- The fixed core of a small outrunner motor: it joins stator and bearings to a quadcopter's arm.
- Datum: motor axis, z = 0 on the arm's upper face.
- Arm: four M3 screws on a 16 mm circle, entering 3 mm from below.
- Two bearings, 4 × 9 × 4 mm, at z = 1.8 to 5.8 and 7 to 11. Their rings are thin and must not be squeezed.
- Stator pack: 11 mm bore with one flat 5.2 mm from the axis, from z = 5.05 to 11. Its coat and coils stay outside 12.6 mm diameter.
- The rotor's lower edge turns at z = 3.6, between 23 and 27.6 mm diameter.
- Three wires, 1.7 mm thick and 5.3 mm wide side by side, leave the coils under the rotor toward the arm's root, midway between two screws.
- Loads: 8.5 N of thrust pulls the lower bearing upward; the stator reacts 0.17 N·m.
- The coils warm it; dust is about.
- 8,000 a year.

Everything here is concentric, so the part is turned from 6061-T6, which also leads heat from the coils to the arm side. Milling then adds the lobes and the flat.

A tube holds both bearings inside and carries the stator on its upper part, 10.96 mm across. The bearing seats are 9.02 mm, loose enough to bond, since a press fit would pinch the rings. Between them a shoulder with an 8 mm bore stops the lower bearing, which thrust pulls upward.

The tube's wall is 0.97 mm, and 0.67 mm at the flat that clocks the pack. A 12.4 mm step at z = 5.05 sets the stator's height.

The 3 mm flange gives the screws their full 3 mm of thread and stays 0.6 mm below the rotor. It is cut to four 9.5 mm lobes, as metal between the screws carries little and the wires, too thick to pass over the flange, need a gap there. At peak torque each screw sees 0.17/(4 × 0.008) = 5.3 N sideways.

CAD program (CadQuery, mm):

```python
"""Motor base. Four lobes for the M3 screws, and a tube that carries the stator outside and both bearings inside."""

import cadquery as cq

MOTOR_PCD = 16  # standard 16 mm M3 motor pattern
FLANGE_D, FLANGE_T, LOBE_W, NOTCH_R = 25.6, 3, 9.5, 2.2
BEARING_D = 9
BEARING_W = 4
BEARING_SEAT = BEARING_D + 0.02  # bonded, as a press fit would pinch so thin a ring
LOWER_BEARING_Z, BASE_H = 1.8, 11
SHOULDER_BORE = 8
STATOR_BORE = 11
STATOR_SEAT_D = 12.4
STATOR_FLAT = 5.2  # from the axis; clocks the sheets on their mandrel and the pack on its base
SHEET_T, SHEETS = 0.35, 17
STATOR_Z = BASE_H - SHEETS * SHEET_T
BOND = 0.04  # play on diameter in a bonded seat


def turned(profile):
    """A solid of revolution about z from (radius, z) corners."""
    return cq.Workplane("XZ").polyline(profile).close().revolve(360, (0, 0, 0), (0, 1, 0))


def base_flange():
    return (
        cq.Workplane("XY")
        .rect(2 * FLANGE_D, LOBE_W)
        .extrude(BASE_H)
        .union(cq.Workplane("XY").rect(LOBE_W, 2 * FLANGE_D).extrude(BASE_H))
        .edges("|Z")
        .edges(cq.selectors.BoxSelector((-LOBE_W, -LOBE_W, -1), (LOBE_W, LOBE_W, BASE_H + 1)))
        .fillet(NOTCH_R)
        .rotate((0, 0, 0), (0, 0, 1), 45)
    )


seat, tube, lower, upper = BEARING_SEAT / 2, (STATOR_BORE - BOND) / 2, LOWER_BEARING_Z + BEARING_W, BASE_H - BEARING_W
base = turned([(seat + 0.3, 0), (FLANGE_D / 2 - 0.3, 0), (FLANGE_D / 2, 0.3), (FLANGE_D / 2, FLANGE_T - 0.5), (FLANGE_D / 2 - 0.5, FLANGE_T),
               (STATOR_SEAT_D / 2, FLANGE_T), (STATOR_SEAT_D / 2, STATOR_Z), (tube, STATOR_Z), (tube, BASE_H - 0.3), (tube - 0.3, BASE_H),
               (seat + 0.3, BASE_H), (seat, BASE_H - 0.3), (seat, upper), (SHOULDER_BORE / 2, upper), (SHOULDER_BORE / 2, lower), (seat, lower), (seat, 0.3)])
base = base.intersect(base_flange())
base = base.cut(cq.Workplane("XY").polarArray(MOTOR_PCD / 2, 45, 360, 4).circle(1.5).extrude(FLANGE_T))
base = base.cut(
    cq.Workplane("XY")
    .box(1, STATOR_BORE, BASE_H, centered=(False, True, False))
    .translate((STATOR_FLAT - BOND / 2, 0, STATOR_Z))
)

result = base
```
